Four keys on an outdoor robot mower have to work a row of switches and keep hose water off the board that carries them. Take z = 0 at the cover's main face. Round the keys the cover's outer face lies at z 2 and its underside at z −0.6, with four openings of 17.6 x 14.6 at 21 mm pitch in one row. The board's top is at z −17, with a switch 5 mm tall under the middle of each opening.

Under the cover there is free room 14 mm ahead of the row's centreline, 26 behind it and 45 to each side of its middle. Fingers press the keys, often in gloves. 12,000 mowers a year need one set each.

One piece of silicone can be keys, springs and seal together, so I press all four keys on a common web. The web is 88 x 26 mm and laps every opening by at least 3.7 mm. It is 1.4 mm thick below the cover, plus 0.25 inside its edge that is squeezed against it.

Something has to supply that squeeze. Six feet, 3.5 mm at the tip, stand on the board in two rows beside the keys and push the web up, so no extra frame or screws are needed. Under each key a 4 mm plunger ends 0.3 mm above its switch; the squeezed pad therefore can't hold a switch down.

The feet alone don't make the web a seal against a hose. In silicone of about 2.5 MPa, a foot 15 mm long gives some 0.5 N for 0.25 mm, so all six give 3 N, and between them nothing backs the web. A jet at 10 m/s brings 50 kPa, or 12 N on one key of 238 mm²: on the feet alone, it pushes the web off the cover, and water reaches the board. So a closed ring of neutral-curing silicone adhesive, 2 mm wide, bonds the edge of the web's upper face to the cover. Even if only the 14 mm of ring beside an end key took the 12 N, it would bear 0.4 MPa, and such adhesives hold about 1 MPa.

The ring lies on a step, 0.25 mm lower than the rest of the web. The squeeze leaves the plungers only 0.05 mm above their switches, and adhesive on a level web would use that up. A 1 mm bead fills the step, and the surplus runs out at the web's edge. The feet hold the web in place while it cures, and the web inside the ring stays free to bend.

The keys are 17 x 14 mm, with 0.3 mm of play all round, and once squeezed stand 2.25 mm proud of the cover, enough to find with a glove. Their upper edges are bevelled, and feet and plungers taper by 2° to leave the mould.

The part in CadQuery (millimetres):

```python
"""Key pad. Its feet stand on the board and press its web against the cover.
A ring of silicone adhesive, on a step round the web, seals it to the cover.

z = 0 is the cover's main face. The row's centreline lies at y = 238, and ahead is -y.
"""

import math
import cadquery as cq

SHELL = 2.6
SIDES = (1, -1)
POD_TOP = 2
KEY_Y, KEY, KEY_PITCH, KEYS = 238, (17, 14), 21, 4
PANEL_BOARD_TOP = -17
KEY_TOP = 4.5
KEY_WEB = 1.4
KEY_SQUEEZE = 0.25
KEY_BOND = 2  # width of the step for the adhesive
TACT_HEIGHT = 5


def prism(x, y, size, r, z0, z1, draft, d=0):
    """A rounded rectangle, drawn in by d, extruded from z0 to z1; it narrows by the draft on its way."""
    outline = cq.Sketch().rect(size[0] - 2 * d, size[1] - 2 * d).vertices().fillet(r - d)
    return cq.Workplane("XY", origin=(x, y, z0)).placeSketch(outline).extrude(z1 - z0, taper=draft)


def pegs(spots, tip, root, d, draft):
    """Rounds of diameter d at their tips, which grow by the draft toward their roots."""
    return cq.Workplane("XY", origin=(0, 0, tip)).pushPoints(spots).circle(d / 2).extrude(root - tip, taper=-draft)


def key_spots():
    return [((k - (KEYS - 1) / 2) * KEY_PITCH, KEY_Y) for k in range(KEYS)]


top = POD_TOP - SHELL
web = (KEYS * KEY_PITCH + 4, KEY[1] + 12)
pad = prism(0, KEY_Y, web, 3, top - KEY_WEB, top, 2)
pad = pad.union(prism(0, KEY_Y, web, 3, top - KEY_WEB / 2, top + KEY_SQUEEZE, 2, KEY_BOND))  # the squeezed part, inside the adhesive

key_draft = math.degrees(math.atan2(0.2, KEY_TOP - 1 - top))
for x, y in key_spots():
    key = prism(x, y, KEY, 3, top, KEY_TOP - 1, key_draft)
    key = key.union(prism(x, y, KEY, 3, KEY_TOP - 1, KEY_TOP, 45, 0.2))
    pad = pad.union(key)

feet = [(x, KEY_Y + s * (KEY[1] / 2 + 3)) for x in (-2 * KEY_PITCH + 3, 0, 2 * KEY_PITCH - 3) for s in SIDES]
pad = pad.union(pegs(key_spots(), PANEL_BOARD_TOP + TACT_HEIGHT + 0.3, top - 1, 4, 2))
pad = pad.union(pegs(feet, PANEL_BOARD_TOP, top - 1, 3.5, 2))

result = pad
```
